This part carries instruments of up to 4 kg, and their computer board, across the payload bay of an underwater vehicle. It spans two upright plates whose inner faces are 262 mm apart. Its underside lies 28 mm above the hull's axis, and each plate has two 3.4 mm holes 12 mm above that underside, 25 mm either side of the middle, reached only from the plate's far side. The board has 3.2 mm holes on a 108 × 52 mm rectangle and stands on M3 posts. Cables run along both sides and need tying. Ballast hangs down to 48 mm above the axis beside one plate, a rubber cable grommet in the middle of the other reaches down to 46 mm, and everything enters through a 152 mm round opening. Shocks are 3 g; 100 a year, in dry air.

A sheet with both ends turned up does the whole job: the floor carries the load and the lips meet the plates. It is laser cut from 2 mm 5052-H32, which bends without cracking at a 2 mm inside radius.

With 4 kg at the middle and 3 g, the load is 118 N and the bending 7.7 N m. The floor is 88 mm wide, less two 5 mm holes, so the stress is 148 MPa, below the alloy's yield of about 190 MPa. A shock of 4 g would bend it.

The lips are 18 mm high. That leaves metal round the screw holes at 12 mm and stays 2 mm under the ballast, but just reaches the grommet, so the lips must not be made higher. The screws come from outside, where no hand can hold a nut, so the lips have 4.2 mm holes for pressed-in M3 nuts. The floor has four more for the board's posts, and six 5 mm holes near its long edges take cable ties. Fixing holes for the instruments are still to be drilled to suit each set.

The part in OpenSCAD (millimetres):

```openscad
// Science tray. The origin is in the middle of its underside, 28 mm above the hull's axis; X runs from plate to plate and Z up.

$fn = 96;
eps = 0.01;

TUBE = 470;
BAY_TUBE = 234;
BAND = 18;
S_FORE_RING = TUBE + BAND / 2;
S_BAY = TUBE + BAND;
S_AFT_RING = S_BAY + BAY_TUBE + BAND / 2;
RING_WEB = 10;
SHEET = 2;
BEND_R = 2;
CLINCH_M3 = 4.2;

S_FORE_GUARD = S_FORE_RING - RING_WEB / 2 - SHEET;
S_AFT_GUARD = S_AFT_RING + RING_WEB / 2;
BAY_INSIDE = S_AFT_GUARD - S_FORE_GUARD - SHEET;
SCIENCE_HALF = 44;
SCIENCE_LIP = 18;
SCIENCE_SCREW_X = 25;
SCIENCE_SCREW_Z = 12;
SCIENCE_POST_HOLES = abreast(26, [-54, 54]);
SCIENCE_TIES = abreast(SCIENCE_HALF - 6, [-75, 0, 75]);

function abreast(y, xs) = [for (x = xs, side = [1, -1]) [x, side * y]];

// A rectangle standing on y = 0 with its two lower corners rounded.
module round_bottomed(half, high, r) {
    hull() {
        for (side = [-1, 1])
            translate([side * (half - r), r])
                circle(r);
        translate([-half, r])
            square([2 * half, high - r]);
    }
}

module channel_section(half, high, t = SHEET, r = BEND_R) {
    difference() {
        round_bottomed(half, high, r + t);
        translate([0, t])
            round_bottomed(half - t, high - t + eps, r);
    }
}

// Holes down through the floor.
module drilled(d, points) {
    for (p = points)
        translate([p[0], p[1], -eps])
            cylinder(d = d, h = SHEET + 2 * eps);
}

// Holes through both lips.
module lip_holes() {
    for (y = [-SCIENCE_SCREW_X, SCIENCE_SCREW_X])
        translate([0, y, SCIENCE_SCREW_Z])
            rotate([0, 90, 0])
                cylinder(d = CLINCH_M3, h = BAY_INSIDE + 2 * eps, center = true);
}

difference() {
    rotate([90, 0, 0])
        linear_extrude(height = 2 * SCIENCE_HALF, center = true)
            channel_section(BAY_INSIDE / 2, SCIENCE_LIP);
    drilled(CLINCH_M3, SCIENCE_POST_HOLES);
    lip_holes();
    drilled(5, SCIENCE_TIES);
}
```
